Each rotor arm of a drone folds down about one level pin at its root. 1,200 of these pins are needed a year.

- Fork on the hub: 40 mm over its cheeks, 24.2 mm between them, with 6 mm holes.
- Arm: runs on two plastic bushes of 6 mm bore. Each is 6 mm long, and their outer faces lie 12 mm either side of the fork's middle.
- Load: rotor thrust puts 570 N on the pin, shared by the two bushes, with vibration. Folding is by hand, through 90°.
- The pin must not creep out in flight, yet it must be possible to draw it on the bench, with the fork off the hub, to change an arm.
- Damp outdoor air, -10 to 40 °C.

Plastic bushes want a hard, smooth, rust-resistant pin, so this one is turned from 420 stainless, hardened and ground to 5.96 mm.

Each bush passes on 285 N. Its middle lies 7 mm from the middle of the cheek, so the bending moment is 2.0 N·m at most. On a section modulus of 20.8 mm³ that is 97 MPa, low for hardened steel.

A head 10 mm across and 2 mm thick stops the pin at one cheek. At the other, a 5 mm groove takes a standard retaining clip, which comes off without harming the pin. The length between head and groove is 40.3 mm, so the pin floats 0.3 mm and never squeezes the fork. The tail runs 2.5 mm past that point and has a centre hole for grinding.

The part in build123d (millimetres):

```python
"""Hinge pin, along -z from under its head; with the head against its cheek, the fork's middle is at z = -20."""

from build123d import *

BRACKET_W = 40
PIN_D, PIN_PLAY, PIN_FLOAT, PIN_TAIL, PIN_HEAD, CLIP_GROOVE, CLIP_T = 6, 0.04, 0.3, 2.5, (10, 2), 5, 0.7


def spun(profile):
    """A solid of revolution about z from its (radius, z) corners."""
    with BuildPart(mode=Mode.PRIVATE) as body:
        with BuildSketch(Plane.XZ):
            Polygon(*profile, align=None)
        revolve(axis=Axis.Z)
    return body.part


d = PIN_D - PIN_PLAY
head = PIN_HEAD
grip = BRACKET_W + PIN_FLOAT
tail = PIN_TAIL
groove_d = CLIP_GROOVE

r, g, end, groove = d / 2, groove_d / 2, -grip - tail, -grip - CLIP_T - 0.05

result = spun([(0, head[1]), (head[0] / 2 - 0.4, head[1]), (head[0] / 2, head[1] - 0.4), (head[0] / 2, 0), (r, 0), (r, -grip), (g, -grip), (g, groove),
             (r, groove), (r, end + 0.4), (r - 0.4, end), (0.92, end), (0, end + 1.6)])
```
